- Anchors the screw of a door clamp to the front flange of an enclosure body, and keeps the clamp from turning.
- Datum: the screw's axis. The flange is flat to 9.2 mm outward; the body ends at 13.2 mm. Toward the door, a ledge starts at 21.5 mm, its underside 5 mm above the flange.
- The clamp is a channel, 24.5 mm wide inside, with 2.5 mm legs that stand on this part. Its web's underside is 15.7 mm above the surface they stand on. A spring and washer fill 3.2 mm under the web.
- Screw: 1/4-20 UNC. Its tip reaches 16.5 mm below the web's underside.
- Loads: the screw pulls 470 N; the legs push back 345 N, 8.5 mm outward. The clamp slides 9 mm outward to open.
- 6,000 a year, painted with the body.

The screw needs a thread above the flange, and the clamp's legs need a floor beside it. A hat section gives both in one strip of 2.5 mm DC01, and 6,000 a year pays for a progressive die.

The crown is 15 mm high, which leaves the 3.2 mm for spring and washer. It is 22 mm wide, so the channel has 1.25 mm of play each side and can't turn far. The feet lift the clamp 2.5 mm, and the screw's tip stays 1.7 mm off the flange.

Plain sheet would hold two threads, so the hole is extruded downward for 4.8 mm of thread. Treated as a simple beam over 19.5 mm, the crown sees about 93 MPa beside the hole at 470 N.

The part runs from 12.5 mm outward to 17.5 mm inward, 4 mm short of the ledge. Two blind dimples, 22.5 mm either side, mark the spot welds.

The model, in build123d:

```python
"""Bracket."""

from build123d import *

T = 2
HEAVY_T = 2.5  # this part's sheet
BEND_R = 2
BRACKET_L, BRACKET_H, BRACKET_FRONT, BRACKET_BACK, BRACKET_R = 58, 15, -12.5, 17.5, 2
HAT_W, HAT_R = 22, 1.5
SCREW_D = 6.35
BOSS_H = 2.3  # extruded collar under the crown; the thread is only 0.76 d long
DIMPLE_D, DIMPLE_H = 2.7, 0.3  # blind dimples that mark the spot welds; each has a 7 mm nugget under it
BRACKET_DIMPLES = [(-22.5, 3), (22.5, 3)]
DOWN = (Align.CENTER, Align.CENTER, Align.MAX)


def both_sides(half):
    return [(-x, y) for x, y in reversed(half)] + half


HAT_X = (HAT_W - HEAVY_T) / 2
BRACKET_LINE = both_sides([(HAT_X, BRACKET_H - HEAVY_T / 2), (HAT_X, HEAVY_T / 2), (BRACKET_L / 2, HEAVY_T / 2)])


def bent(line, t=T, r=BEND_R):
    """Section of a sheet that is bent at the corners of its middle line."""
    with BuildSketch() as sheet:
        with BuildLine():
            FilletPolyline(*line, radius=r + t / 2)
        trace(line_width=t)
    return sheet.sketch


with BuildPart() as bracket:
    with BuildSketch(Plane.XZ.offset(-BRACKET_FRONT)):
        add(bent(BRACKET_LINE, HEAVY_T, HAT_R))
    extrude(amount=BRACKET_BACK - BRACKET_FRONT, dir=(0, 1, 0))
    ends = bracket.edges().filter_by(Axis.Z).group_by(Axis.X)
    fillet(ends[0] + ends[-1], BRACKET_R)
    with Locations((0, 0, BRACKET_H - HEAVY_T)):
        Cylinder((SCREW_D + HEAVY_T) / 2, BOSS_H, align=DOWN)
    Hole(SCREW_D / 2)
    with Locations((0, 0, HEAVY_T)), Locations(*BRACKET_DIMPLES):
        Hole(DIMPLE_D / 2, DIMPLE_H)

result = bracket.part
```
